- The lid of a 1,140 l water tank carried on a vehicle.
- Position datum: the middle of the tank, x along its length, y toward the vehicle's rear.
- Below it stand polypropylene walls, 15 thick, whose outer faces measure 1,800 × 850. Nothing inside the tank reaches the lid.
- A polypropylene filler neck of 160 outside diameter enters at (0, 0). Its collar, 190 across and 10 thick, lies on the lid.
- A polypropylene overflow pipe of 63 enters at (240, −350). Its collar, 85 across and 8 thick, lies on the lid.
- Two hold-down straps, 50 wide, cross it at x = ±560.
- If the tank is overfilled, 0.02 bar presses from below.
- Outdoor vehicle, 0 to 40 °C; five a year.

The lid must weld to polypropylene walls and pipes, so it is polypropylene plate, cut flat. At 1,800 × 850 it covers the walls' upper edges completely. The weld then runs round the outside, where it can be reached after the tank's inside is closed. A square edge would lie flush with the walls and leave that weld no groove, so the lid's lower edge is bevelled all round, 10 × 10 mm at 45°; 5 mm of flat is left to stand on the walls.

The holes are 164 and 65, which is 4 and 2 over the pipes' nominal sizes. A gap of 0.1 all round would be too tight: polypropylene pipe runs up to 1.5 over size at 160 and 0.6 at 63, and is a little oval, so it might not go in. The collars still cover the holes, and the welds run round the collars' rims. The overflow's hole stays 27.5 mm clear of the front wall's inner face.

No baffle supports the lid, so it spans 820 mm between walls. Overfilling gives 0.002 × 820² / 8 = 168 N mm per mm of length. In 15 mm plate that is 168 / 37.5 = 4.5 MPa, acceptable for a load that lasts only while a hose is left running. The straps help to hold it down.

CAD program (build123d, mm):

```python
"""Tank top."""

from functools import cache, wraps
from math import acos, degrees, radians, tan
from build123d import *

TANK = (1800, 850, 850)
TANK_T = 15
OVERFLOW_D = 63
OVERFLOW_AT = (240, -350)
FILLER_D = 160
CUT = Mode.SUBTRACT
FILLER_PLAY, OVERFLOW_PLAY = 4, 2  # the pipes run over size, and are a little oval
LID_BEVEL = 10  # groove for the weld to the walls


def piece(make):
    """Builds a piece once, and labels it with its name."""
    @cache
    @wraps(make)
    def labelled():
        part = make()
        part.label = make.__name__.removeprefix("make_").replace("_", " ").capitalize()
        return part
    return labelled


def outline(*points):
    """A face through points, anticlockwise. (x, y) is a corner, (x, y, -r) a corner rounded by r, (x, y, r) an eye of radius r about that centre."""
    nodes = [(Vector(p[0], p[1]), p[2] if len(p) > 2 else 0) for p in points]
    sides = []
    for (a, ra), (b, rb) in zip(nodes, nodes[1:] + nodes[:1]):
        ra, rb = max(ra, 0), max(rb, 0)
        out = (b - a).normalized().rotate(Axis.Z, -degrees(acos((ra - rb) / (b - a).length)))
        sides.append([a + out * ra, b + out * rb, Vector(-out.Y, out.X)])
    for (_, r), before, after in zip(nodes, sides[-1:] + sides, sides):
        if r < 0:
            setback = -r * tan(radians(before[2].get_angle(after[2])) / 2)
            before[1], after[0] = before[1] - before[2] * setback, after[0] + after[2] * setback
    edges = []
    for (_, r), before, after in zip(nodes, sides[-1:] + sides, sides):
        if r:
            edges.append(Edge.make_tangent_arc(before[1], before[2], after[0]))
        edges.append(Edge.make_line(after[0], after[1]))
    return Face(Wire(edges))


def panel(x0, x1, y0, y1, r=0):
    return outline((x0, y0, -r), (x1, y0, -r), (x1, y1, -r), (x0, y1, -r))


def drill(d, at, on=Plane.XY, depth=None):
    """Holes at these points of a plane: through all, or depth deep behind it."""
    with Locations(on), Locations(*at):
        if depth:
            Cylinder(d / 2, depth, align=(Align.CENTER, Align.CENTER, Align.MAX), mode=CUT)
        else:
            Hole(d / 2)


@piece
def make_tank_floor():
    with BuildPart() as part:
        extrude(panel(-TANK[0] / 2, TANK[0] / 2, -TANK[1] / 2, TANK[1] / 2), TANK_T)
    return part.part


@piece
def make_tank_top():
    with BuildPart() as part:
        add(make_tank_floor())
        chamfer(part.edges().group_by(Axis.Z)[0], LID_BEVEL)
        drill(FILLER_D + FILLER_PLAY, [(0, 0)])
        drill(OVERFLOW_D + OVERFLOW_PLAY, [OVERFLOW_AT])
    return part.part


result = make_tank_top()
```
